Customers will wear out or swap these, so they must come off from outside and go back to the same place. Three fingers, at 120°, hold a round part of 25 mm diameter from outside, and the part's end rests on them.

Use radius from the gripper's axis and height above the jaw's sole, both with the jaws shut. The jaw offers a flat face at radius 22.7, 14.4 wide and 18.4 high. It has M4 threads at (across, height) = (-3.2, 10.8) and (3.2, 4.1), 6.5 deep, and loose holes for Ø3 pins at (3.4, 14.5) and (-3.4, 3.5), 3.5 deep. Inward of that face, a fixed cover reaches up to 20.8, and the finger moves over it by 4.27 outward. Jaws should stand 0.5 open when they hold the part, so that force is left.

The part pushes outward with up to 200 N at height 40. We need 600 a year.

Aluminium 6061-T6 is enough here and won't mark most parts. The finger is milled from 5/8 inch bar, whose sides stay as drawn, so its width is 15.9.

A 6.6 mm leg lies on the jaw. Above it a bridge crosses the cover with 1 mm of air and ends in the floor that seats the part. Even if the upper screw's Ø9 countersink went right through, the leg would see under 120 MPa at 200 N.

The lip is bored to 25 mm about a centre 0.5 behind the axis, so it fits the part fully with the jaws 0.5 open. It is 3.9 thick at the root, where its curved section sees about 68 MPa at the bore's two side edges, and 1 at the tip, with a widened mouth to lead the part in.

The floors end in 120° mitres, 1.6 apart when shut. Two pins are pressed into the finger, so a swapped finger brings its own.

CAD program (FreeCAD, mm):

```python
"""Finger. Leg, bridge, floor and curved lip, in the jaw's coordinates."""

import FreeCAD as App
import Part
from FreeCAD import Vector
from math import hypot, radians, tan

INCH = 25.4
CLEAR = {2.5: 2.9, 3: 3.4, 4: 4.5}  # ISO 273 clearance holes
SINK = {2.5: 5.5, 4: 9.0}  # 90 degree countersinks for ISO 7046 and ISO 10642 heads
PRESS = 0.02
BODY_D = 44.4
DOWEL = 3
JAW_FACE = BODY_D / 2 + 0.5
FINGER_SCREW = 4
FINGER_HOLES = ((-3.2, 10.8), (3.2, 4.1))  # across, and above the jaw's sole
FINGER_DOWELS, FINGER_DOWEL_L = ((3.4, 14.5), (-3.4, 3.5)), 6
FINGER_W, FINGER_BACK, LEG_END = 5 / 8 * INCH, 29.3, -0.7  # the leg keeps a land under its lower countersink
BRIDGE_UNDER, BRIDGE_TOP, FLOOR, LIP_TOP = 21.8, 29.7, 29, 50.3  # above the jaw's sole
BACK_CHAMFER_H, BACK_CHAMFER_ANGLE = 4.6, 41
POCKET_R, MOUTH_R, MOUTH_H = 12, 12.8, 4
PART_D = 25  # the lips are bored to the part, with the jaws standing a little open
LIP_SHIFT = PART_D / 2 - POCKET_R
LIP_ROOT_R, LIP_KNEE_R, LIP_KNEE_H, LIP_TIP_R, LIP_CORNER_R, STEP_R = 15.9, 14.7, 5, 13.8, 2.5, 23
ROOT_BLEND_R, SHOULDER_BREAK = 0.8, 0.5
POINT_X, POINT_R = 0.9, 7  # the floors meet on 120 degree mitres

X, Y, Z = Vector(1, 0, 0), Vector(0, 1, 0), Vector(0, 0, 1)


def section_edges(points):
    """Straight edges through points given in radius and height."""
    return Part.makePolygon([Vector(r, 0, z) for r, z in points]).Edges


def turned(edges):
    """A closed half section revolved about z, with its seam at -x, clear of the finger."""
    solid = Part.Face(Part.Wire(edges)).revolve(Vector(0, 0, 0), Z, 360)
    return solid.rotated(Vector(0, 0, 0), Z, 180)


def sunk_hole(d, depth, position, direction):
    sink_depth = (SINK[d] - CLEAR[d]) / 2
    sink = Part.makeCone(SINK[d] / 2, CLEAR[d] / 2, sink_depth, position, direction)
    return sink.fuse(Part.makeCylinder(CLEAR[d] / 2, depth, position, direction))


def dowel_hole(d, depth, position, direction):
    """Reamed to depth, over a pilot drill that goes 1 further."""
    reamed = Part.makeCylinder(d / 2, depth, position, direction)
    pilot = Part.makeCylinder(round(d - 0.2, 1) / 2, depth + 1, position, direction)
    return reamed.fuse(pilot)


LIP_INSIDE = [(MOUTH_R + LIP_SHIFT, LIP_TOP), (PART_D / 2, LIP_TOP - MOUTH_H), (PART_D / 2, FLOOR)]  # about the part's centre


def finger_outside():
    """The revolved outside, with a blend at the root of the lip."""
    root = Vector(LIP_ROOT_R, 0, FLOOR)
    knee = Vector(LIP_KNEE_R, 0, LIP_TOP - LIP_KNEE_H)
    up = (knee - root).normalize()
    # tangent length of the blend, from the half angle between floor and lip
    tangent = ROOT_BLEND_R * hypot(1 + up.x, up.z) / hypot(1 - up.x, up.z)
    on_floor = root + X * tangent
    on_lip = root + up * tangent
    centre = on_floor + Z * ROOT_BLEND_R
    middle = centre + (root - centre).normalize() * ROOT_BLEND_R
    edges = section_edges([
        (on_lip.x, on_lip.z),
        (LIP_KNEE_R, LIP_TOP - LIP_KNEE_H),
        (LIP_TIP_R, LIP_TOP),
        (0, LIP_TOP),
        (0, LEG_END),
        (2 * FINGER_BACK, LEG_END),
        (2 * FINGER_BACK, BRIDGE_TOP),
        (STEP_R, BRIDGE_TOP),
        (STEP_R, FLOOR),
        (on_floor.x, on_floor.z),
    ])
    return turned(edges + [Part.Arc(on_floor, middle, on_lip).toShape()])


def finger_plan():
    """The finger from above: parallel sides, two mitres and a round point."""
    mitre_x = POINT_X + FINGER_W / 2 / tan(radians(60))
    points = [(POINT_X, 0), (mitre_x, -FINGER_W / 2), (FINGER_BACK, -FINGER_W / 2), (FINGER_BACK, FINGER_W / 2), (mitre_x, FINGER_W / 2), (POINT_X, 0)]
    outline = Part.makePolygon([Vector(x, y, -LIP_TOP) for x, y in points])
    plan = Part.Face(outline).extrude(Z * (2 * LIP_TOP))
    point = [e for e in plan.Edges if e.BoundBox.XMax < POINT_X + 0.01]
    return plan.makeFillet(POINT_R, point)


def finger_back():
    """The finger as seen along its jaw: the lip's top corners are rounded."""
    back = Part.makeBox(FINGER_BACK, FINGER_W, LIP_TOP - LEG_END, Vector(0, -FINGER_W / 2, LEG_END))
    corners = [e for e in back.Edges if e.BoundBox.ZMin > LIP_TOP - 0.01 and abs(e.CenterOfMass.y) > 1]
    return back.makeFillet(LIP_CORNER_R, corners)


finger = finger_outside()
pocket = turned(section_edges([(0, LIP_TOP), *LIP_INSIDE, (0, FLOOR), (0, LIP_TOP)]))
finger = finger.cut(pocket.translated(Vector(-LIP_SHIFT, 0, 0)))
finger = finger.common(finger_plan())
finger = finger.common(finger_back())
finger = finger.cut(Part.makeBox(2 * JAW_FACE, 2 * FINGER_W, LIP_TOP, Vector(-JAW_FACE, -FINGER_W, BRIDGE_UNDER - LIP_TOP)))

slope_x = FINGER_BACK - BACK_CHAMFER_H * tan(radians(BACK_CHAMFER_ANGLE))
slope_z = BRIDGE_TOP - BACK_CHAMFER_H
wedge = Part.makePolygon([
    Vector(FINGER_BACK, -FINGER_W, slope_z),
    Vector(FINGER_BACK, -FINGER_W, BRIDGE_TOP),
    Vector(slope_x, -FINGER_W, BRIDGE_TOP),
    Vector(FINGER_BACK, -FINGER_W, slope_z),
])
finger = finger.cut(Part.Face(wedge).extrude(Y * (2 * FINGER_W))).removeSplitter()

# the two sides of the slope
shoulders = [
    e for e in finger.Edges
    if abs(e.CenterOfMass.y) > FINGER_W / 2 - 0.01
    and e.CenterOfMass.x > slope_x + 0.1
    and e.CenterOfMass.z > slope_z + 0.1
]
finger = finger.makeChamfer(SHOULDER_BREAK, shoulders)

for y, z in FINGER_HOLES:
    finger = finger.cut(sunk_hole(FINGER_SCREW, FINGER_BACK - JAW_FACE, Vector(FINGER_BACK, y, z), -X))
for y, z in FINGER_DOWELS:
    finger = finger.cut(dowel_hole(DOWEL - PRESS, FINGER_DOWEL_L / 2, Vector(JAW_FACE, y, z), X))

result = finger.removeSplitter()
Part.show(result)
```
